- Guides a speed-control needle in a cylinder head and keeps it from being blown or screwed out.
- All depths are from the head's side face. The hole has a 1/4-40 thread, full to 4.65 mm deep. It is then 5.75 mm plain to a step at 6.6 mm, where a 4.76 mm bore begins, its mouth widened to 5.16 mm.
- The needle has an 8-32 thread and, on its inner part, a land 4.68 mm in diameter. It is fitted before this piece goes into the head.
- The needle's lock nut must seat on the head itself, on a spot face 0.5 mm deep.
- Load: 39 N outward from the needle at 22 bar, and 0.8 N m when it is screwed home.
- Yearly need: 600. Temperature -29 to 82 °C.

The piece is a short threaded sleeve, turned from free-cutting steel and zinc plated. An 8-32 thread runs right through it for the needle. The needle's 4.68 mm land cannot enter that thread, so the sleeve's inner end is the stop. Screwed in dry, it would hold against the pressure but not against the key. Both threads are right-hand, so a needle forced outward at the stop would unscrew the sleeve with it. Tightened to 0.8 N m, a dry sleeve lets go at about 0.6 N m, and the needle's 5/64 in key can give 2 N m. The sleeve's 1/4-40 thread is therefore set in high-strength threadlocker: 10 MPa of shear over 60 mm² at a radius of 3 mm adds 1.8 N m, which makes 2.4 N m. The threadlocker goes on that thread alone, clean and dry, is wiped off the outer end so that none reaches the needle, and cures for a day before the needle is set. The price is that the needle comes out again only once the sleeve has been heated to about 250 °C, with the head off the cylinder and its other seals out.

The outside starts with a plain nose, 5.55 mm in diameter and 2 mm long. It drops through the unthreaded part of the hole and seats on the step. The 1/4-40 thread begins behind it, at a depth of 4.6 mm, just where the head's thread is full. About 0.7 mm of wall is left between the bore's thread and the nose.

At 5.9 mm long, the outer end stays 0.2 mm below the spot face, so the lock nut bears on the head and not on the sleeve. A slot 1 mm wide and 0.8 mm deep across that end takes the driver, as no hexagon fits round the needle.

The model, in FreeCAD:

```python
"""Needle gland. Origin in the middle of the nose's end, which seats 6.6 mm below the head's side face; z points out of the head.

The needle is screwed in from the nose's end before the gland goes into the head.
The outer thread is set in high-strength threadlocker, so that a needle forced outward can't unscrew the gland.
"""

import FreeCAD as App
import Part
from FreeCAD import Vector

EDGE = 0.3  # broken edges
UNC_8_D = 4.17  # 8-32 UNC
UNS_14_D = 6.35  # 1/4-40 UNS
GLAND_L, GLAND_NOSE_D, GLAND_NOSE_L = 5.9, 5.55, 2
GLAND_SLOT_W, GLAND_SLOT_L = 1, 0.8

nose = Part.makeCylinder(GLAND_NOSE_D / 2, GLAND_NOSE_L)
thread = Part.makeCylinder(UNS_14_D / 2, GLAND_L - GLAND_NOSE_L, Vector(0, 0, GLAND_NOSE_L))
rims = [e for e in thread.Edges if isinstance(e.Curve, Part.Circle)]
thread = thread.makeChamfer(EDGE, rims)
gland = nose.fuse(thread).removeSplitter()

bore = Part.makeCylinder(UNC_8_D / 2, GLAND_L)
slot = Part.makeBox(
    2 * UNS_14_D, GLAND_SLOT_W, GLAND_SLOT_L,
    Vector(-UNS_14_D, -GLAND_SLOT_W / 2, GLAND_L - GLAND_SLOT_L),
)
gland = gland.cut(bore).cut(slot)

result = gland
Part.show(result)
```
